A carriage slides on a single round rod and would roll about it. A 2 mm steel pin stands up from the carriage, and this part has to guide the pin so that it can't. The measuring stylus works 16.5 mm below the rod, so roll play shows there as sideways wander.

The part sits on the frame's top face, 17.5 above the rod. From an M2 thread in the left wall, a second one lies 43 mm right and 8 to the rear. The pin runs 2.4 in front of the first thread, its centre going from 22.5 to 36.5 mm right of it, where the carriage meets hard stops. These must stay the stops.

Keep clear of a circuit board 5.65 in front, a cable clip on the left wall from 4 to the rear, the case 46.8 to the right and switches 2 mm above the frame. If the motor stalls, it twists the carriage with 30 N·mm. The guide gets no oil in service. Yearly need: 2,000.

A dry steel pin sliding to and fro at every reading suits acetal, which runs on steel without oil. The plate is routed from 1.5 mm sheet, which leaves 0.5 under the switches.

The slot is 2.04 wide for the 2 mm pin. That 0.04 of play, about 18 mm above the rod, becomes less than 0.04 at the stylus 16.5 below it. The slot gives the pin 1 mm more than its travel at each end, so the carriage always reaches its hard stops first.

The load is small: a stalled motor's 30 N·mm over 18 mm puts 1.7 N on the slot's side. The narrow strip in front of the slot is still 1.8 mm wide.

The plate's front edge passes 0.45 behind the circuit board. The rear edge stops 3 mm behind the first screw, clear of the cable clip, and only an ear 6 mm wide at the right runs back to the second screw. Holes are 2.2.

The model, in build123d:

```python
"""Guide plate. x runs to the right, y to the rear and z up from the frame's top face; the first screw is at x = -9, y = 0."""

from build123d import *

MARKS_X = (-30, -18.5, -16)
SKID_X = -20.5
STROKE = 12.5
OVERRUN = 0.75
LEFT_END = MARKS_X[0] - SKID_X - OVERRUN
RIGHT_END = LEFT_END + STROKE + 2 * OVERRUN
FRAME_X = 36
FRAME_WALL = 4
MOTOR_X = -11
WALL_X, MIDDLE_X = FRAME_X - FRAME_WALL / 2, MOTOR_X + FRAME_WALL / 2
CARRIAGE_X = FRAME_X - FRAME_WALL - RIGHT_END  # its right face
TOWER_L = 9
PIN_X = CARRIAGE_X - TOWER_L / 2
PIN_Y = -2.4
PIN_D = 2
PLATE_T, PLATE_Y, PLATE_EAR, PLATE_SLOT, PLATE_SCREWS = 1.5, (-5.2, 3), 6, PIN_D + 0.04, [(MIDDLE_X, 0), (WALL_X, 8)]  # its slot guides the trip pin, so the carriage can't roll
CUT = Mode.SUBTRACT


def plate_outline():
    left, right, (front, rear), ear = MOTOR_X - 1, FRAME_X + 1, PLATE_Y, PLATE_SCREWS[1][1] + PLATE_EAR / 2
    with BuildSketch() as outline:
        Polygon((left, front), (right, front), (right, ear), (right - PLATE_EAR, ear), (right - PLATE_EAR, rear), (left, rear), align=None)
        fillet(outline.vertices(), 2)
        with Locations((PIN_X + (LEFT_END + RIGHT_END) / 2, PIN_Y)):
            SlotCenterToCenter(RIGHT_END - LEFT_END + 2, PLATE_SLOT, mode=CUT)
    return outline.sketch


with BuildPart() as plate:
    extrude(plate_outline(), PLATE_T)
    with Locations(*PLATE_SCREWS):
        Hole(1.1)

result = plate.part
```
